- Outer support for the foot pin of a cylinder that tilts a drilling mast. An inner side plate supports the pin on the other side of the cylinder.
- Datum: the pin's axis, at the middle of the cylinder's eye.
- Pin diameter 50 mm. The eye reaches 53 mm outward.
- A flat steel base plate, 40 mm thick, lies 68 mm below the axis. Its outer edge is 76 mm out. Its straight part runs from 89 mm on one side of the pin to 45 mm on the other, where a corner of 30 mm radius begins.
- Load on this support: half the cylinder's 245 kN at relief, so 122 kN, in the plane square to the pin.
- Outdoor use, with mud and washing down.
- Two per rig, 80 a year.

Only 23 mm is free between the cylinder's eye and the base's edge, so this is a flat plate standing on edge: 20 mm of S355, laser cut and welded to the base.

The pin presses on its bore with 122,000/(20 × 50) = 122 MPa. Round the hole the plate keeps a 55 mm radius, which leaves 30 mm of steel on each side.

The sides run straight down to a foot 124 mm long. If the whole load lay parallel to the base, 68 mm up, the foot would see 8.3 kNm/51,250 mm³ = 162 MPa, so the cylinder may push at any angle, provided that the weld is as strong as the plate. With a square foot it couldn't be: the plate's outer face stands only 2 mm inside the base's edge, where no useful fillet fits, and an inner fillet with a 10 mm throat would alone see 8.3 kNm/25,600 mm³ = 324 MPa, which is too much. So both long edges of the foot are bevelled 9 mm at 45 degrees, and the weld goes through the whole thickness. The plate stands on the 2 mm nose between the bevels; once one side is welded, the root is ground out from the other side before that is filled. At one end the plate runs 17 mm into the base's corner radius, and its outer face overhangs the base by about 3 mm, which the weld has to bridge. The 50 mm hole is finished in line with the other pin supports after welding, since welding pulls plates out of line. A hole cut at its finished size would leave nothing to bore, so the laser cuts it to 46 mm, 2 mm short all round. The designer of the inner side plates is asked to have their holes for this pin cut to 46 mm too.

CAD program (CadQuery, mm):

```python
"""Tie lug. The origin lies on the pin's axis at the plate's inner face, 54 mm outward from the middle of the cylinder's eye; y points away from the base, and z outward."""

import math
import cadquery as cq

pin = 50
t = 20
reach = 68
half = 62
bore_stock = 4  # on the hole's diameter; it is bored to the pin's size in line, after welding
bevel = 9  # on both long edges of the foot, for a weld through the whole thickness

# the straight sides run from the foot's corners, tangent to the round head
head = 1.1 * pin
angle = math.atan2(-reach, half) + math.acos(head / math.hypot(half, reach))
x, y = head * math.cos(angle), head * math.sin(angle)

result = (
    cq.Workplane("XY")
    .moveTo(-half, -reach)
    .lineTo(half, -reach)
    .lineTo(x, y)
    .threePointArc((0, head), (-x, y))
    .close()
    .moveTo(0, 0)
    .circle((pin - bore_stock) / 2)
    .extrude(t)
    .faces("<Y")
    .edges("|X")
    .chamfer(bevel)
)
```
